Please draw the leaf-shaped loop that stands out from the face of a toy flower. Three of them ride on a slowly turning ring, and they should look light and open.

Heights are from the ring's front face, radii from its centre.
- Hole: at radius 8.5 mm, 3.2 mm across the radius by 1.9 mm along it, through a ring 2.9 mm thick. It widens to 4 mm below a ledge 2 mm down. Gears turn close behind the ring, so nothing may stick out there.
- Centre cap: 11 mm across, from 2.8 mm up.
- Stamens: a root 3.8 mm across and 3.2 mm high stands at radius 12.1, 12° round from the hole. The heads reach 5.6 mm high between radii 19 and 24.
- Out to radius 35, the petals turn behind the face, so stay in front of it.

A child pushes the loop in by hand and may pull it out again. Make 150,000 a year.

The stamens lie just where the loop wants to go, so it has to climb over them. A round root, 4.4 mm at the top, lifts it 4.8 mm. From there the loop rises outward at 16°, which keeps its underside above the stamen heads. It reaches radius 33 mm. Its inner end stops 0.4 mm short of the cap.

The frame is 2.4 mm thick round an open window. On the underside the window is 1.5 mm wider all round, which thins the inner edge and makes it look lighter.

The flat plug has two prongs with ramped catches behind the ledge, so it can't turn and comes out with a firm pull. The slit runs 2 mm up into the root to give the prongs length.

It is moulded in ABS and drawn along the plug. The parting follows the slope, and a slide forms the catches.

CAD program (build123d, mm):

```python
"""Loop. X runs outward from the middle of its hole, 8.5 mm from the ring's centre, and Z forward from the ring's front face.
CROWN_BACK, CROWN_FACE and LOOP_Z count from a plane 8.2 mm behind that face."""

import math
from build123d import *

SNUG = 0.04
DRAFT = 1
NUB = 0.22
LEDGE_PLAY = 0.05
SLIT = 1
PLUG_W = 3.2
PLUG_T = 1.9
CROWN_BACK = 5.3
CROWN_FACE = 8.2
PLUG_L = 2
LOOP_Z = 13
LOOP_RISE = 16
LOOP_T = 2.4
LOOP = [(-2.6, 0), (-1, 3), (5.5, 7), (11.5, 8.4), (17.5, 5.8), (22.4, 2.4), (24.3, 0)]
LOOP_WINDOW = [(4, 0), (6, 3), (11.2, 5), (16, 2.8), (18.8, 0)]


def sin(degrees):
    return math.sin(math.radians(degrees))


def cos(degrees):
    return math.cos(math.radians(degrees))


def tan(degrees):
    return math.tan(math.radians(degrees))


def rect(x0, x1, y0, y1, corner=0):
    return [(x0, y0, corner), (x1, y0, corner), (x1, y1, corner), (x0, y1, corner)]


def both_sides(half):
    """An outline that is symmetric about X, from its upper half."""
    return [*half, *((x, -y, *r) for x, y, *r in half[::-1] if y)]


def outline(points, inset=0.0, smooth=False):
    """A sketch through (x, y) or (x, y, corner radius), drawn in by inset."""
    ring = [Vector(p[0], p[1]) for p in points]
    hand = math.copysign(1, sum(a.cross(b).Z for a, b in zip(ring, ring[1:] + ring[:1])))
    moved = []
    for a, b, c in zip(ring[-1:] + ring, ring, ring[1:] + ring[:1]):
        u, v = (Vector(0, 0, hand).cross(w).normalized() for w in (b - a, c - b))
        moved.append(b + (u + v) * (inset / (1 + u.dot(v))))
    if smooth:
        return Face(Wire([Edge.make_spline(moved, periodic=True)]))
    corners = []
    for a, b, c, p in zip(moved[-1:] + moved, moved, moved[1:] + moved[:1], points):
        u, v, r = (a - b).normalized(), (c - b).normalized(), p[2] if len(p) > 2 else 0
        half = u.get_angle(v) / 2
        corners.append((b + u * (r / tan(half)), b + (u + v).normalized() * (r / sin(half) - r), b + v * (r / tan(half))) if r else (b,))
    edges = []
    for here, after in zip(corners, corners[1:] + corners[:1]):
        edges += [Edge.make_three_point_arc(*here)] if len(here) > 1 else []
        edges.append(Edge.make_line(here[-1], after[0]))
    return Face(Wire(edges))


def pad(points, z0, z1, on=Plane.XY, draft=0, smooth=False, mode=Mode.ADD):
    """Extrudes an outline from z0 to z1; with draft it narrows toward z1."""
    start = on.offset(z0) * outline(points, 0, smooth)
    if draft:
        loft([start, on.offset(z1) * outline(points, abs(z1 - z0) * tan(draft), smooth)], ruled=True, mode=mode)
    else:
        extrude(start, z1 - z0, dir=on.z_dir, mode=mode)


def lathe(profile, on=Plane.XY):
    """A solid of revolution about the plane's normal, from (radius, height) points; a list among them is a smooth curve."""
    runs = [[(r, 0, z) for r, z in (p if isinstance(p, list) else [p])] for p in profile]
    edges = []
    for run, after in zip(runs, runs[1:] + runs[:1]):
        edges += [Edge.make_spline(run)] if len(run) > 1 else []
        edges.append(Edge.make_line(run[-1], after[0]))
    return on * Solid.revolve(Face(Wire(edges)), 360, Axis.Z)


def turn(profile, on=Plane.XY, mode=Mode.ADD):
    add(lathe(profile, on), mode=mode)


def peg(d, z0, z1, on=Plane.XY, lead=0.0, draft=0, mode=Mode.ADD):
    """A round pin or hole from z0 to z1, with draft and a lead-in toward z1."""
    r, way = d / 2 - abs(z1 - z0) * tan(draft), math.copysign(lead, z1 - z0)
    turn([(0, z0), (d / 2, z0), *([(r, z1 - way)] if lead else []), (r - lead, z1), (0, z1)], on, mode)


def at(x, y, on=Plane.XY):
    return Plane(on.from_local_coords((x, y, 0)), on.x_dir, on.z_dir)


def fork(start, root, ledge, tip, on=Plane.XY, width=PLUG_W + SNUG, thick=PLUG_T + SNUG, slit=SLIT, catch=NUB, draft=0, square=False):
    """A flat plug, which cannot turn in its hole: two prongs from root on, each with a catch beyond ledge.
    A ramp behind the catch draws the joint tight, and lets a firm pull take it apart; a square catch stays shut."""
    way, half, side = math.copysign(1, tip - ledge), width / 2, Plane(on.origin, on.x_dir, -on.y_dir)
    slope = abs(ledge - start) * tan(draft)
    low, high = (ledge + way * LEDGE_PLAY,) * 2 if square else (ledge, ledge + way * catch)
    edge = [(half + slope, start), (half, low), (half + catch, high), (half + catch, high + way * 0.1), (half - 0.1, tip)]
    with BuildPart() as plug:
        pad([*edge, *((-x, z) for x, z in edge[::-1])], -thick, thick, side)
        pad(rect(-width, width, -thick / 2 - slope, thick / 2 + slope), start, tip, on, draft, mode=Mode.INTERSECT)
    add(plug.part)
    pad(rect(-slit / 2, slit / 2, root, tip + way), -thick - 0.3, thick + 0.3, side, mode=Mode.SUBTRACT)


def crosswise(x, y):
    return at(x, y, Plane.XY).rotated((0, 0, 90))


LOOP_PLANE = Plane((0, 0, LOOP_Z - CROWN_FACE), x_dir=(cos(LOOP_RISE), 0, sin(LOOP_RISE)), z_dir=(-sin(LOOP_RISE), 0, cos(LOOP_RISE)))

with BuildPart() as loop:
    pad(both_sides(LOOP), 0, 20, smooth=True)
    split(bisect_by=LOOP_PLANE.offset(-LOOP_T / 2))
    split(bisect_by=LOOP_PLANE.offset(LOOP_T / 2), keep=Keep.BOTTOM)
    with BuildPart(mode=Mode.SUBTRACT):
        extrude(outline(both_sides(LOOP_WINDOW), -1.5, smooth=True), 20, dir=(0, 0, 1))
        split(bisect_by=LOOP_PLANE, keep=Keep.BOTTOM)
    pad(both_sides(LOOP_WINDOW), 0, 20, smooth=True, mode=Mode.SUBTRACT)
    peg(4.4, LOOP_Z - CROWN_FACE, 0, draft=DRAFT)
    fork(0, 2, -PLUG_L, CROWN_BACK - CROWN_FACE, crosswise(0, 0))

result = loop.part
```
